An oil tank with 4 mm steel walls takes a return filter through its front wall, and the wall is too thin to hold the filter's screws. The filter's bowl, 88 mm across, passes through a 90 mm opening. Its head measures 102 by 104 mm and has two lugs, 150 mm over their ends, for M8×20 screws 126 mm apart through 10 mm of flange. A gasket seals the head. Oil stands about 80 mm above the opening's centre, so neither gasket nor screws may leak. The filter weighs 3 kg and carries four hoses on a shaking crawler machine. A cleaning cover's round pad, 250 mm across and 15 mm thick, is welded to the same wall, its centre 207 mm to one side of the opening's and 40 mm higher. Sixty tanks are built a year.

Through-bolts would need nuts and seals inside the tank, so the threads go into a thick pad welded outside the wall. It is S235 like the tank, laser cut from 15 mm plate.

The screws reach 10 mm into the pad, which is more than their own diameter. The tapped holes go right through. The tank's wall covers them from behind, and thread-locking compound on the screws stops what little oil seeps in between pad and wall.

The outline is 150 × 120 mm with corners of 30 mm radius. It backs the whole head and both lugs, and the weld runs round it without sharp corners. The cleaning cover's pad comes within 7 mm, too close for a fillet on each, so there one bead, laid straight down into the gap, must join both pads to the wall. A 90 mm hole matches the wall's. Between this hole and each thread 14 mm of flat face remains for the gasket. The thickness also keeps that face flat while the pad is welded. The threads are tapped in a jig beforehand, while the pad still lies flat on the bench.

The model, in OpenSCAD:

```openscad
// Filter pad.

$fn = 192;

SIDES = [-1, 1];  // left, right
PAD_T = 15;  // the filter bolts to this welded pad, whose threads the tank's wall closes
RETURN_HOLE = 90;
RETURN_BOLTS = 126;

eps = 0.01;

module rounded(w, h, r) {
    offset(r = r)
        square([w - 2 * r, h - 2 * r], center = true);
}

thickness = PAD_T;
holes = [[0, 0, RETURN_HOLE], for (s = SIDES) [s * RETURN_BOLTS / 2, 0, 8]];

difference() {
    linear_extrude(height = thickness, center = true)
        rounded(RETURN_BOLTS + 24, RETURN_HOLE + 30, 30);

    for (hole = holes)
        translate([hole[0], hole[1], 0])
            cylinder(d = hole[2], h = thickness + 2 * eps, center = true);
}
```
